- A hand pendant stands in an open hook on the side of a large welding machine. This part keeps it from slipping out sideways or tipping forward.
- The hook is a bent strip 110 mm wide that stands 86.1 mm out from a flat steel side plate; its front lip is only 60 mm high.
- The pendant is 90 mm wide, 70 mm deep and 400 mm tall, and weighs 1.5 kg. Its lowest buttons begin 197 mm above the hook's floor and must stay free.
- It is dropped in and pulled out many times a shift, with gloves on.
- Grinding grit falls into it and must fall out again.
- Four a year.

A plain U round the hook does the job: two legs that end on the side plate and a front that joins them. The hook already carries the pendant's weight, so the U needs no floor, and grit can fall out through the gaps beside the hook.

Inside it is 114 mm wide and 88.5 mm deep. That leaves 2 mm beside the hook on each side and 2.4 mm ahead of its lip, enough to slip it over before welding.

Its height is 190 mm, measured from the hook's floor. This holds nearly half the pendant, yet ends 7 mm below the lowest buttons.

The strip is 3.04 mm mild steel, laser-cut and bent twice with a 4 mm inside radius. No tool has to be made for four a year. The legs' edges are welded to the side plate, and the piece is painted with it.

The model, in FreeCAD:

```python
"""Pendant pocket. A strip bent to a U, its legs ending on y = 0."""

import FreeCAD as App
import Part
from FreeCAD import Vector

T3 = 3.04
HOLSTER_BEND = 4
POCKET_W, POCKET_D, POCKET_H = 114, 88.5, 190  # round the pendant's holster, and below its buttons


def block(grow):
    width, depth = POCKET_W + 2 * grow, POCKET_D + grow
    box = Part.makeBox(width, depth, POCKET_H, Vector(-width / 2, 0, 0))
    bends = [
        e for e in box.Edges
        if abs(e.CenterOfMass.y - depth) < 0.01 and abs(e.CenterOfMass.z - POCKET_H / 2) < 0.01
    ]
    return box.makeFillet(HOLSTER_BEND + grow, bends)


result = block(T3).cut(block(0))
Part.show(result)
```
